Design the lower housing of a 1,600 V power module, open at the top for a bonded cover at z = 34.5 and later filled with gel. Measured from the centre of the cooling face, it stands on a 92 x 50 mm metal base with its top at z = 8 and M3 threads at (-8, 19.4) and (8, -19.4), clears M5 screws with 10 mm washers at (±40, ±19), and is located by an inner frame whose four corner feet measure 63.7 x 44.7 mm overall. A copper strap 18.5 x 2 mm rises at x = 42.3 and is folded outward with its underside at z = 30, over a loose M8 nut at x = 60 whose bolt may reach z = 20; a fitter may push there with 200 N. Four tabs, 2.8 x 0.8 mm, stand at x = -41.6, y = ±3.3 and ±8.4, with shoulders at z = 32.5, and each takes a 53 N push; 30,000 cases are made a year.

Live parts, screw bosses, a nut pocket and a sealed rim in one piece call for a moulding. I use flame-retardant glass-filled PBT, with walls near 2 mm and 1° of draft.

In plan the body narrows to a neck at each end, which leaves the M5 screws open from above. Inside, the walls clear the frame's feet by about 0.2 mm a side, so the case locates itself. Two inner ears take the M3 screws, and a rebate 1 mm wide and 0.6 mm high round the foot, narrowed to 0.5 mm across the tabs' end, holds the sealant.

The strap's step overhangs the base. Its nut sits in a hexagon 13.3 mm across flats with walls of 2.5 to 3 mm, over a closed bolt room that ends at z = 18. The step is cored from below and ribbed. The push makes 200 N x 14 mm = 2.8 N m at the base's edge. The strap folds over an edge rounded to 1.5 mm.

A 3 mm shelf takes the tabs in slots 2.74 mm long, which grip them.

CAD program (FreeCAD, mm):

```python
"""Case."""

from math import cos, radians, sin, sqrt, tan
import FreeCAD as App
import Part
from FreeCAD import Vector

BASE_L, BASE_W, BASE_T = 92, 50, 8
SEAM_Z, BODY_L, NECK_W, NECK_R, CORNER_R = 34.5, 69, 25.5, 5, 0.8
TAIL_X, NOSE_X = -46.2, 48.3
DRAFT = 1
LEAN = tan(radians(DRAFT))
WALL = 2
RIM = 1
LIP_H = 1.5
BEAD_W, BEAD_H = 1, 0.6  # rebate for the silicone that bonds and seals the case to the base
EAR_X, EAR_Y, EAR_D, EAR_H, EAR_HOLE = 8, 19.4, 6.4, 3.5, 3.4  # two ears inside the case are screwed to the base
STEP_X, STEP_Z, STEP_R, RAMP_X = 69.3, 31, 1.5, (49, 51)
GUSSET = [(BASE_L / 2, BASE_T), (55, 15.5), (STEP_X, 17)]
GUSSET_R = 11
RIB_T, RIB_PITCH = 1.2, 10  # two ribs under the step share the load of its side walls
GROOVE_W, GROOVE_DEEP, GROOVE_Z = 3, 0.7, 25.5
SHELF_X, SHELF_Z, SHELF_T = -38.7, 32.5, 3
STRAP_T = 2
STRAP_PLAY = 0.3
PAD_W = 18.5
PAD_HOLE = 9
PAD1_X = 60
PAD1_Z = 32
RISER1_X, ANVIL1_R = 42.3, 1.5  # terminal 1 rises along the case's end wall and is folded over its rounded top
SEAT_Z = PAD1_Z - STRAP_T
POCKET_AF, POCKET_H, BOLT_ROOM, BOSS_WALL = 13.3, 7.3, 14, 3
TAB_W = 2.8
TAB_T = 0.8
TAB_X = -41.6
GATE_Y, CATHODE_Y = 3.3, 8.4
TAB_YS = (CATHODE_Y, GATE_Y, -GATE_Y, -CATHODE_Y)  # K1, G1, G2, K2
TANG_GRIP = 0.06


def plan(inset, tail=TAIL_X, nose=NOSE_X, nose_r=CORNER_R):
    """The housing's outline: a body with a neck at each end, as corners (x, y, radius)."""
    start, end, half = tail + inset, nose - inset, BODY_L / 2 - inset
    side, neck = BASE_W / 2 - inset, NECK_W / 2 - inset
    neck_r = NECK_R + inset
    return [
        (start, -neck, CORNER_R),
        (-half, -neck, neck_r),
        (-half, -side, CORNER_R),
        (half, -side, CORNER_R),
        (half, -neck, neck_r),
        (end, -neck, nose_r),
        (end, neck, nose_r),
        (half, neck, neck_r),
        (half, side, CORNER_R),
        (-half, side, CORNER_R),
        (-half, neck, neck_r),
        (start, neck, CORNER_R),
    ]


def hexagon(x, across_flats):
    r = across_flats / 2 / cos(radians(30))
    return [(x + r * cos(radians(a)), r * sin(radians(a)), 0) for a in range(30, 390, 60)]


def span(x0, x1, width):
    return [(x0, -width / 2, 0), (x1, -width / 2, 0), (x1, width / 2, 0), (x0, width / 2, 0)]


def section(outline, z, inset=0):
    """The wire of a counterclockwise outline, moved inwards; rounded corners are square."""
    corners = []
    for i, (x, y, r) in enumerate(outline):
        before, after = outline[i - 1], outline[(i + 1) % len(outline)]
        a = Vector(x - before[0], y - before[1], 0)
        b = Vector(after[0] - x, after[1] - y, 0)
        a.normalize()
        b.normalize()
        turn = a.cross(b).z
        point = Vector(x, y, z) + (b - a) * (inset / turn)
        if r:
            r = r - inset if turn > 0 else r + inset
        middle = point + (b - a) * (r * (1 - 1 / sqrt(2)))
        corners.append((point - a * r, middle, point + b * r, r))
    edges = []
    for i, (first, middle, last, r) in enumerate(corners):
        if r:
            edges.append(Part.Arc(first, middle, last).toShape())
        edges.append(Part.makeLine(last, corners[(i + 1) % len(corners)][0]))
    return Part.Wire(edges)


def drafted(outline, start, end, draft=DRAFT):
    """An outline drawn from one height to another, narrowing by the mould's draft."""
    inset = abs(end - start) * tan(radians(draft))
    return Part.makeLoft([section(outline, start), section(outline, end, inset)], True, True)


def nut_pocket(x, pad_z, top, wall=0):
    """A nut's hexagon with the blind room for its bolt; with a wall, the boss round them."""
    floor = min(wall, WALL)
    nut = drafted(hexagon(x, POCKET_AF + 2 * wall), top, pad_z - STRAP_T - POCKET_H - floor, DRAFT / 2)
    end = pad_z - BOLT_ROOM - floor
    r = PAD_HOLE / 2 + floor
    bolt = Part.makeCone(r - (top - end) * tan(radians(DRAFT / 2)), r, top - end, Vector(x, 0, end))
    return nut.fuse(bolt).removeSplitter()


def ear_web(z, inset=0):
    r = EAR_D / 2 - inset
    top = BASE_W / 2 - RIM - inset
    left, right = Vector(-EAR_X - r, EAR_Y, z), Vector(-EAR_X + r, EAR_Y, z)
    top_left, top_right = Vector(-EAR_X - r, top, z), Vector(-EAR_X + r, top, z)
    return Part.Wire([
        Part.Arc(left, Vector(-EAR_X, EAR_Y - r, z), right).toShape(),
        Part.makeLine(right, top_right),
        Part.makeLine(top_right, top_left),
        Part.makeLine(top_left, left),
    ])


def side_cut(edges):
    """A profile drawn at y = -NECK_W, cut across the whole neck."""
    return Part.Face(Part.Wire(edges)).extrude(Vector(0, 2 * NECK_W, 0))


foot_inset = WALL + (SEAM_Z - BASE_T) * LEAN
inside = plan(WALL, nose=BASE_L / 2)
shelf = Part.Face(Part.makePolygon([
    Vector(TAIL_X, -BASE_W / 2, BASE_T),
    Vector(SHELF_X + (SEAM_Z - BASE_T) * LEAN, -BASE_W / 2, BASE_T),
    Vector(SHELF_X + (SEAM_Z - SHELF_Z) * LEAN, -BASE_W / 2, SHELF_Z),
    Vector(TAIL_X, -BASE_W / 2, SHELF_Z),
    Vector(TAIL_X, -BASE_W / 2, BASE_T),
])).extrude(Vector(0, BASE_W, 0))
room = drafted(inside, SEAM_Z, BASE_T).cut(shelf)
room = room.fuse(drafted(span(TAIL_X + foot_inset, 0, NECK_W - 2 * foot_inset), BASE_T, SHELF_Z - SHELF_T))
room = room.fuse(drafted(plan(RIM), SEAM_Z, SEAM_Z - LIP_H))
room = room.fuse(drafted(plan(foot_inset - BEAD_W, TAIL_X + BEAD_W / 2, BASE_L / 2), BASE_T, BASE_T + BEAD_H))
room = room.removeSplitter()

# under the step
coring = drafted(span(BASE_L / 2, STEP_X - WALL, NECK_W - 2 * WALL), BASE_T, SEAT_Z - WALL)
rib = drafted(span(RISER1_X, PAD1_X, RIB_T + 2 * (SEAT_Z - BASE_T) * LEAN), SEAT_Z, BASE_T)
for y in (-RIB_PITCH / 2, RIB_PITCH / 2):
    coring = coring.cut(rib.translated(Vector(0, y, 0)))
coring = coring.cut(nut_pocket(PAD1_X, PAD1_Z, SEAT_Z, BOSS_WALL))

# bridges the bead, so that the seal runs on behind it
ear = Part.makeLoft([ear_web(BASE_T), ear_web(BASE_T + EAR_H, EAR_H * LEAN)], True, True)
ear = ear.cut(Part.makeBox(EAR_D, WALL, BEAD_H, Vector(-EAR_X - EAR_D / 2, BASE_W / 2 - foot_inset, BASE_T)))
ear = ear.cut(Part.makeCylinder(EAR_HOLE / 2, EAR_H + 2, Vector(-EAR_X, EAR_Y, BASE_T - 1)))

case = drafted(plan(0, nose=STEP_X, nose_r=STEP_R), SEAM_Z, BASE_T)

# the step of terminal 1 overhangs the base
g0, g1, g2 = [Vector(x, -NECK_W, z) for x, z in GUSSET]
g3 = Vector(STEP_X, -NECK_W, BASE_T)
chord = g1 - g0
sagitta = GUSSET_R - sqrt(GUSSET_R**2 - (chord.Length / 2) ** 2)
bulge = chord.cross(Vector(0, 1, 0)) * (sagitta / chord.Length)
case = case.cut(side_cut([
    Part.Arc(g0, (g0 + g1) * 0.5 + bulge, g1).toShape(),
    Part.makeLine(g1, g2),
    Part.makeLine(g2, g3),
    Part.makeLine(g3, g0),
]))
case = case.cut(side_cut(Part.makePolygon([
    Vector(RAMP_X[0], -NECK_W, SEAM_Z),
    Vector(RAMP_X[1], -NECK_W, STEP_Z),
    Vector(STEP_X, -NECK_W, STEP_Z),
    Vector(STEP_X, -NECK_W, SEAM_Z),
    Vector(RAMP_X[0], -NECK_W, SEAM_Z),
]).Edges))

for tool in (room, coring, nut_pocket(PAD1_X, PAD1_Z, SEAT_Z)):
    case = case.cut(tool)
case = case.cut(drafted(span(RISER1_X, STEP_X + WALL, PAD_W + 2 * STRAP_PLAY), SEAM_Z, SEAT_Z))

seat_edges = [
    e for e in case.Edges
    if len(e.Vertexes) == 2
    and all(abs(v.Z - SEAT_Z) < 1e-4 for v in e.Vertexes)
    and abs(e.Vertexes[0].X - e.Vertexes[1].X) < 1e-4
]
case = case.makeFillet(ANVIL1_R, [min(seat_edges, key=lambda e: e.CenterOfMass.x)])

for angle in (0, 180):
    case = case.fuse(ear.rotated(Vector(0, 0, 0), Vector(0, 0, 1), angle))
case = case.removeSplitter()

case = case.cut(drafted(span(TAIL_X - WALL, TAIL_X + foot_inset - WALL + GROOVE_DEEP, GROOVE_W), BASE_T, GROOVE_Z))
tang_w = TAB_W - TANG_GRIP
for y in TAB_YS:
    case = case.cut(Part.makeBox(tang_w, TAB_T, SHELF_T, Vector(TAB_X - tang_w / 2, y - TAB_T / 2, SHELF_Z - SHELF_T)))

result = case
Part.show(result)
```
